This part joins a robot's forearm roll axis (x) to its wrist bend axis (z); both cross at the datum. At x = -300 it bolts to a reducer output 236 mm across with 16 M10 threads on a 212 mm circle. At z = -72 it bolts to a second output, 180 mm across, with 12 M10 threads on a 152 mm circle, spread over the 220° facing +x. A 60 x 78 x 10 bearing sits at z = 56 to 66.

A bearing sleeve of 84 mm, with a collar 98 mm across and 6 mm thick, enters from the roll side, and mitre gears 78 mm across turn at the crossing. Each reducer can give 5,000 N m. The swinging gear case passes 54 mm from the x axis near x = -55, and 68 mm from the z axis above z = -38. The housing that swings with it passes 69 mm from the x axis between x = -168 and -189. A zero-setting cartridge with an M8 thread sits beside the roll screws. We need 1,000 a year, painted for factory air.

The body has to carry 5,000 N m through a neck that a gear case almost touches, and shafts must run inside it. I sand-cast it in ductile iron, with cores for both bores, and mill the joints.

The neck is cast 104 mm across where the case passes, which alone would leave about 2 mm, and is hollow to 84 mm. Neck and case can each come out of the sand 1 mm proud, which would all but close that gap. So I mill a shallow relief into each side of the neck at x = -55, down to 51 mm from the x axis. That leaves 3 mm, or 2 mm beside a case that stands 1 mm proud. The wall there is 9 mm and the section modulus still 63 cm³, so the peak torque gives 79 MPa, well below the iron's yield. Toward the roll flange both the neck and its wall grow, from 10 to about 17 mm, so the neck can feed from that end. The bend flange, 27 mm thick as cast, and the 21 mm ring at the head's top freeze later than the 10 mm wall before them, so the foundry gives each a feeder or chill of its own, on a face that is milled afterwards. The model still lacks these.

Recesses 5 and 3 mm deep centre the body on the two outputs. The roll flange is 25 mm thick under its screws and faced from behind for their heads. The bend flange is 18 mm thick; its screws leave out the side where the neck is in the way. The head is 106 mm across, with a 10 mm wall round the mitre gears.

CAD program (CadQuery, mm):

```python
"""Wrist body."""

import math
import cadquery as cq

STOCK = 3
NARROW = 0.02  # interference of a bearing ring
SEAT_PLAY = 0.1
DRILL_POINT = 140
PITCH = {8: 1.25}
CLEAR = {10: 11}
CENTRE = [(0, 0)]


def polar(radius, angle):
    return radius * math.cos(math.radians(angle)), radius * math.sin(math.radians(angle))


A4_OUTPUT, A4_SPOTS = 236, [polar(106, k * 360 / 16) for k in range(16)]
A5_OUTPUT, A5_SPOTS = 180, [polar(76, k) for k in range(-110, 111, 20)]
REGISTER = 5  # depth of the recess that centres the body on the roll output; the one for the bend output is 3 deep
BEARINGS = {"61812": (60, 78, 10)}
A4_FACE = -300
A5_FACE = -72
NECK = [(256, A4_FACE - REGISTER - STOCK), (256, -273), (186, -266), (150, -250), (134, -232), (128, -170), (106, -110), (102, 0)]  # diameter, x
NECK_FLANGE, HEAD_D, HEAD_TOP, HEAD_FLANGE, HEAD_FLANGE_TOP, NECK_BORE = -275, 106, 66, 192, -54, 84
A4_GAUGE_AT = polar(108, 11.25)
CASE_RELIEFS = [(-55, 86), (-55, -86)]  # beside the neck, where the gear case stands at either end of its swing


def spun(points):
    """A solid of revolution about Z through (diameter, z) points."""
    points = [p for p, q in zip(points, [*points[1:], points[0]]) if p != q]
    return cq.Workplane("XZ").polyline([(d / 2, z) for d, z in points]).close().revolve(360, (0, 0), (0, 1))


def placed(shape, plane, spots):
    return cq.Workplane(plane).pushPoints(spots).eachpoint(lambda loc: shape.val().moved(loc), True)


def seat(d, mouth, floor, plane="XY", spots=CENTRE, inner=0, lead=0):
    """A round face, recess or bore, cut from mouth to floor. inner: the diameter that stays; lead: the chamfer of a fit."""
    way = math.copysign(1, mouth - floor)
    return placed(spun([(inner, floor), (d, floor), (d, mouth - way * lead), (d + 2 * lead, mouth), (inner, mouth)]), plane, spots)


def point(d):
    return d / 2 / math.tan(math.radians(DRILL_POINT / 2))


def drilled(d, mouth, floor, plane="XY", spots=CENTRE):
    way = math.copysign(1, mouth - floor)
    return placed(spun([(0, floor - way * point(d)), (d, floor), (d, mouth), (0, mouth)]), plane, spots)


def tapped(d, mouth, floor, plane="XY", spots=CENTRE):
    """A thread from mouth to floor; its core hole goes two pitches further."""
    way, pitch = math.copysign(1, mouth - floor), PITCH[d]
    core, end = d - pitch, floor - way * 2 * pitch
    return placed(spun([(0, end - way * point(core)), (core, end), (core, floor), (d, floor), (d, mouth), (0, mouth)]), plane, spots)


END = "YZ"  # spots are (y, z); heights run along X


def wrist_body_skin():
    neck = (
        spun([(0, NECK[0][1]), *NECK, (0, 0)])
        .edges("%CIRCLE")
        .filter(lambda e: NECK[2][1] + 1 < e.Center().z < -1)
        .fillet(30)
    )
    low = A5_FACE - REGISTER - STOCK
    head = spun([(0, low), (HEAD_FLANGE, low), (HEAD_FLANGE, HEAD_FLANGE_TOP + 1), (HEAD_D + 10, HEAD_FLANGE_TOP + 8), (HEAD_D, HEAD_FLANGE_TOP + 13), (HEAD_D, HEAD_TOP + STOCK), (0, HEAD_TOP + STOCK)])
    return head.union(placed(neck, END, CENTRE))


def wrist_body_room():
    bore = NECK_BORE - 2 * STOCK
    neck = spun([(0, A4_FACE - 50), (bore, A4_FACE - 50), (bore, A4_FACE + 56), (100, A4_FACE + 74), (96, -170), (NECK_BORE, -130), (NECK_BORE, 0), (0, 0)])
    head = spun([(0, A5_FACE - 50), (NECK_BORE + 2, A5_FACE - 50), (NECK_BORE + 2, 44), (64, 50), (64, HEAD_TOP + 40), (0, HEAD_TOP + 40)])
    return head.union(placed(neck, END, CENTRE))


def make_wrist_body():
    return (
        wrist_body_skin()
        .cut(wrist_body_room())
        # A4 rim and register
        .cut(seat(NECK[0][0] + 16, A4_FACE - REGISTER - STOCK, A4_FACE - REGISTER, END))
        .cut(seat(A4_OUTPUT + SEAT_PLAY, A4_FACE - REGISTER, A4_FACE, END, lead=1))
        # sleeve collar and bore
        .cut(seat(NECK_BORE + 18, A4_FACE, A4_FACE + 6, END))
        .cut(seat(NECK_BORE, A4_FACE + 6, A4_FACE + 66, END, lead=1))
        # A4 output screws, gauge cartridge and screw face
        .cut(drilled(CLEAR[10], A4_FACE, NECK_FLANGE + 1, END, A4_SPOTS))
        .cut(tapped(8, A4_FACE, NECK_FLANGE + 7, END, [A4_GAUGE_AT]))
        .cut(seat(NECK[0][0] + 2, NECK_FLANGE + 10, NECK_FLANGE, END, inner=192))
        # A5 rim, register and output screws
        .cut(seat(HEAD_FLANGE + 16, A5_FACE - REGISTER - STOCK, A5_FACE - 3))
        .cut(seat(A5_OUTPUT + SEAT_PLAY, A5_FACE - 3, A5_FACE, lead=0.5))
        .cut(drilled(CLEAR[10], A5_FACE, HEAD_FLANGE_TOP + 7, spots=A5_SPOTS))
        # head face, bearing bore and shoulder
        .cut(seat(HEAD_D + 12, HEAD_TOP + STOCK, HEAD_TOP))
        .cut(seat(BEARINGS["61812"][1] - NARROW, HEAD_TOP, HEAD_TOP - 10, lead=0.5))
        .cut(seat(72, HEAD_TOP - 10, 44))
        # screw seats
        .cut(seat(18, HEAD_FLANGE_TOP + 8, HEAD_FLANGE_TOP, spots=A5_SPOTS))
        # case reliefs: they leave the neck 51 from its axis
        .cut(seat(70, 25, -25, spots=CASE_RELIEFS))
    )


result = make_wrist_body()
```
